This body holds the seat and diaphragms of a shut-off valve on a gas panel for chip-making tools. 

- **Ports below:** inlet on the valve axis, outlet 7.75 mm to one side. Each has a metal C-seal in a 7.4 x 0.6 mm recess.
- **Screws:** four M4 x 12 on a 21.8 mm square, with 7 mm heads, into threads 7 mm deep. The heads must lift past the body.
- **Seat ring:** 6.56 mm across, with a shoulder, 3.5 mm high. Its foot must stand 3.5 mm below the diaphragm ledge, within 0.02 mm.
- **Diaphragms:** two, 18.9 mm across, flexing over 16 mm.
- **Bonnet:** M20 x 1, tightened to 21 N m. Its shoulder stands 9.7 mm above the ledge.
- **Neighbours:** 28.5 mm bases at 30.5 mm pitch.
- **Gas:** oxygen, CF4 and nitrogen, vacuum to 10 bar, without lubricant. Outside leakage stays under 1e-9 mbar l/s.
- **Volume:** 6,600 a year.

Gas must rise in the middle, cross the seat and return to a port only 7.75 mm away. A 4.4 mm throat runs straight up to the seat. The 3.5 mm return hole stands 5.9 mm off the axis and keeps 1.6 mm of wall in the 18.5 mm neck. At 7.75 mm it would break through. A wider bore overlaps it at the port.

I turn the body from 316L bar, mill its base square and electropolish it. Seat recess and ledge are cut in one chucking, which holds their 3.5 mm height difference. The chamber floor is staked over the seat's shoulder.

The 7 mm base leaves about 5 mm of each screw in its thread. The 23 mm head lets the screw heads rise with 0.4 mm to spare. Bonnet torque gives about 21 / (0.15 x 0.020) = 7 kN. Over the 101 mm² outside the M20 thread that is 69 MPa, well under yield. The 0.15 needs a greased thread: dry stainless is nearer 0.3, which would halve the force, and it can seize. The thread lies outside the diaphragms, so a thin coat of oxygen-safe PFPE grease there stays clear of the gas.

The model, in CadQuery:

```python
"""Valve body. Serves air valves and hand valves."""

from math import radians, tan
import cadquery as cq

BASE, BASE_T, BOLT, PORT, BORE, SEAL_D, SEAL_DEEP = 28.5, 7, 10.9, 7.75, 4.6, 7.4, 0.6
CLEAR_M4 = 4.5
POINT = tan(radians(31))  # a drill's point, per mm of radius
PILOT = 2
BODY_H, NECK_D, NECK_Z, HEAD_D, HEAD_Z, CORNERS_D = 32, 18.5, 17, 23, 21, 39.5
NECK_R = 0.8
THREAD = 20
THREAD_DEEP = 6
MINOR = 19
LEDGE, FLOOR, CHAMBER_D = -9, -10.5, 16
SEAT_D = 6.5
SEAT_H = 3.5
THROAT = 4.4
LIP_D, LIP_H, STAKE_DEEP = 5.9, 0.5, 0.22  # a ring punch stakes the floor over the seat
OUTLET_D, OUTLET_X, OUTLET_END, OUTLET_PILOT = 3.5, 5.9, 2.8, 4.5
CORNERS = [(u, v) for u in (-1, 1) for v in (-1, 1)]


def drilled(x, z, d, depth, up=1):
    """A drilled hole with its point, upwards or (up=-1) downwards from z."""
    return (
        cq.Workplane("XZ", origin=(x, 0, z))
        .polyline([(0, 0), (d / 2, 0), (d / 2, up * depth), (0, up * (depth + d / 2 * POINT))])
        .close()
        .revolve(360, (0, 0, 0), (0, 1, 0))
    )


def chamber():
    w = SEAT_D - LIP_D
    lip = [(SEAT_D + 2 * w, FLOOR), (SEAT_D + w, FLOOR - STAKE_DEEP), (SEAT_D, FLOOR), (LIP_D, FLOOR), (SEAT_D, FLOOR - LIP_H)]
    points = [(0, 0), (THREAD, 0), (THREAD, -THREAD_DEEP), (MINOR, -THREAD_DEEP), (MINOR, LEDGE), (CHAMBER_D, LEDGE),
              (CHAMBER_D, FLOOR), *lip, (SEAT_D, LEDGE - SEAT_H), (0, LEDGE - SEAT_H)]
    return (
        cq.Workplane("XZ", origin=(0, 0, BODY_H))
        .polyline([(d / 2, z) for d, z in points])
        .close()
        .revolve(360, (0, 0, 0), (0, 1, 0))
    )


def square_body():
    """A turned body on its square base, with its ports begun."""
    turned = (
        cq.Workplane("XZ")
        .moveTo(0, 0)
        .lineTo(CORNERS_D / 2, 0)
        .lineTo(CORNERS_D / 2, BASE_T)
        .lineTo(NECK_D / 2 + NECK_R, BASE_T)
        .tangentArcPoint((NECK_D / 2, BASE_T + NECK_R), relative=False)
        .lineTo(NECK_D / 2, NECK_Z)
        .lineTo(HEAD_D / 2, HEAD_Z)
        .lineTo(HEAD_D / 2, BODY_H - 0.5)
        .lineTo(HEAD_D / 2 - 0.5, BODY_H)
        .lineTo(0, BODY_H)
        .close()
        .revolve(360, (0, 0, 0), (0, 1, 0))
    )
    screws = (
        cq.Workplane("XY")
        .pushPoints([(u * BOLT, v * BOLT) for u, v in CORNERS])
        .circle(CLEAR_M4 / 2)
        .extrude(BASE_T)
    )
    seals = cq.Workplane("XY").pushPoints([(0, 0), (PORT, 0)]).circle(SEAL_D / 2).extrude(SEAL_DEEP)
    return (
        turned
        .intersect(cq.Workplane("XY").box(BASE, BASE, BODY_H, centered=(True, True, False)))
        .cut(screws)
        .cut(seals)
        .cut(drilled(0, 0, BORE, PILOT))
        .cut(drilled(PORT, 0, BORE, OUTLET_PILOT))
    )


result = (
    square_body()
    .cut(chamber())
    .cut(cq.Workplane("XY").circle(THROAT / 2).extrude(BODY_H))
    # From the floor of the chamber down to the side port.
    .cut(drilled(OUTLET_X, BODY_H, OUTLET_D, BODY_H - OUTLET_END, up=-1))
)
```
